This cover closes the electronics bay in a spraying drone's nose and carries a compass unit on top. The tray below has a flat rim; with x forward from its rear edge, half the outline runs through (0, 128), (110, 128), (215, 88) and (255, 40), mirrored on the other side and with its corners rounded to 14 mm, with 4 mm of flange outside it. Screw bosses for 3.5 mm tapping screws are at (55, ±134), (165, ±113.5) and (242, ±65). A 2 mm foam gasket lies between and should be squeezed to 1.4 mm. Wiring rises 30 mm above the rim, but only 26 mm at x 200 and less ahead of that. The compass weighs 85 g, is 58 mm across, sits with a foam gasket of its own, 56 mm across, on a flat centred at x 46, takes two M3 screws 18 mm to either side, and sends a plug under 15 mm across through the middle. Sun, hail, pesticide mist and water jets to IP56 are normal. 2,000 a year.

Sunlight and water jets lead the choice: ASA keeps its colour and toughness outdoors and moulds in a large thin shell. The wall is 2.5 mm throughout.

The hood is 73 mm high at the rear, well above the wiring. At x 200 the slope has brought its inside down to 31.7 mm above the rim, which still clears the wiring there by over 5 mm. Its top is flat at the rear for the compass and slopes down to the nose, so water runs off. All sides lean inward by 3° or more, which also frees the part from its mould. The edges between the facets stiffen the shell without ribs.

A flange 2.5 mm thick follows the tray's rim and widens into an ear at each of the six screws. Under each ear a foot 1.4 mm high meets the tray, so the foam is squeezed from 2 to 1.4 mm however hard the screw is driven.

The top has a 15 mm hole for the plug and two 3.4 mm screw holes, all within the compass's gasket. The rear edge has no screws across its width, so the seal there depends on the flange's stiffness and needs the jet test first.

The model, in CadQuery:

```python
"""Hood. x runs forward from the rim's rear edge; z = 0 is the flange's underside, 1.4 mm above the tray's rim."""

import math
import cadquery as cq

BAY_RIM = ((0, 128), (110, 128), (215, 88), (255, 40))
BAY_WALL = 2.5
BAY_EDGE = 14
BAY_LIP = 4
HOOD_H = 73
BAY_GASKET = 1.4
HOOD_SCREWS = [(x, s * y) for x, y in ((55, 134), (165, 113.5), (242, 65)) for s in (-1, 1)]
UNIT_HOLE = 15  # passes the plug of the compass puck
PUCK_X = 46
PUCK_SCREWS = (-18, 18)
sin, cos, tan = (lambda a, f=f: f(math.radians(a)) for f in (math.sin, math.cos, math.tan))


def facet(a, b, c):
    """The plane through three corners on the left side of a body, looking outward."""
    normal = (cq.Vector(b) - cq.Vector(a)).cross(cq.Vector(c) - cq.Vector(a))
    return a, normal * math.copysign(1, normal.y)


def leaning(rim, z, leans):
    """Planes through the edges of half an outline at height z, each leaning inward toward +z."""
    corners = [(rim[0][0], 0), *rim, (rim[-1][0], 0)]
    outs = [cq.Vector(a[1] - b[1], b[0] - a[0], 0).normalized() for a, b in zip(corners, corners[1:])]
    return [((*a, z), out * cos(lean) + cq.Vector(0, 0, sin(lean))) for a, out, lean in zip(corners, outs, leans)]


def faceted(facets, edge, wall=0.0):
    """A body within these planes and their mirror images, all edges rounded; with a wall, the room inside it."""
    body = cq.Workplane("XY").box(1200, 1200, 1200)
    for point, normal in facets:
        normal = cq.Vector(normal).normalized()
        at = cq.Vector(point) - normal * edge
        for side in (1, -1) if abs(normal.y) > 1e-6 else (1,):
            plane = cq.Plane(origin=(at.x, side * at.y, at.z), normal=(normal.x, side * normal.y, normal.z))
            body = body.cut(cq.Workplane(plane).rect(4000, 4000).extrude(3000))
    core = body.solids().val()
    skin = core.shell([], edge - wall, kind="arc")
    return cq.Workplane(obj=core).union(cq.Workplane(obj=skin))


def hood_body(wall=0.0):
    brow, nose = (95, 0, HOOD_H), (BAY_RIM[-1][0], 0, 12)
    return faceted([*leaning(BAY_RIM, 0, [3, 7, 20, 14, 10]), ((0, 0, HOOD_H), (0, 0, 1)), (brow, (brow[2] - nose[2], 0, nose[0] - brow[0])),
                    facet((0, 122, 48), (0, 78, HOOD_H), (110, 124, 30)), ((0, 0, -25), (0, 0, -1))], BAY_EDGE, wall)


flange = (
    cq.Workplane("XY")
    .polyline([(x, -y) for x, y in BAY_RIM] + list(BAY_RIM[::-1]))
    .close()
    .offset2D(BAY_LIP, "intersection")
    .extrude(BAY_WALL)
    .edges("|Z")
    .fillet(BAY_EDGE + BAY_LIP)
)
ears = cq.Workplane("XY").pushPoints(HOOD_SCREWS).circle(5.5).extrude(BAY_WALL)
below = cq.Workplane("XY").box(1000, 1000, 200).translate((0, 0, -100))

part = flange.union(ears).union(hood_body()).cut(below).cut(hood_body(BAY_WALL))

# feet limit the gasket's squeeze
for x, y in HOOD_SCREWS:
    foot = cq.Solid.makeCone(6.6 / 2, 6.6 / 2 - BAY_GASKET * tan(2), BAY_GASKET, cq.Vector(x, y, 0), cq.Vector(0, 0, -1))
    part = part.union(cq.Workplane(obj=foot))
part = part.cut(
    cq.Workplane("XY", origin=(0, 0, -BAY_GASKET)).pushPoints(HOOD_SCREWS).circle(3.9 / 2).extrude(BAY_GASKET + BAY_WALL)
)

# the lead and the two screws of the compass puck
part = part.cut(
    cq.Workplane("XY", origin=(PUCK_X, 0, HOOD_H - BAY_WALL))
    .circle(UNIT_HOLE / 2)
    .pushPoints([(0, y) for y in PUCK_SCREWS])
    .circle(3.4 / 2)
    .extrude(BAY_WALL)
)

result = part
```
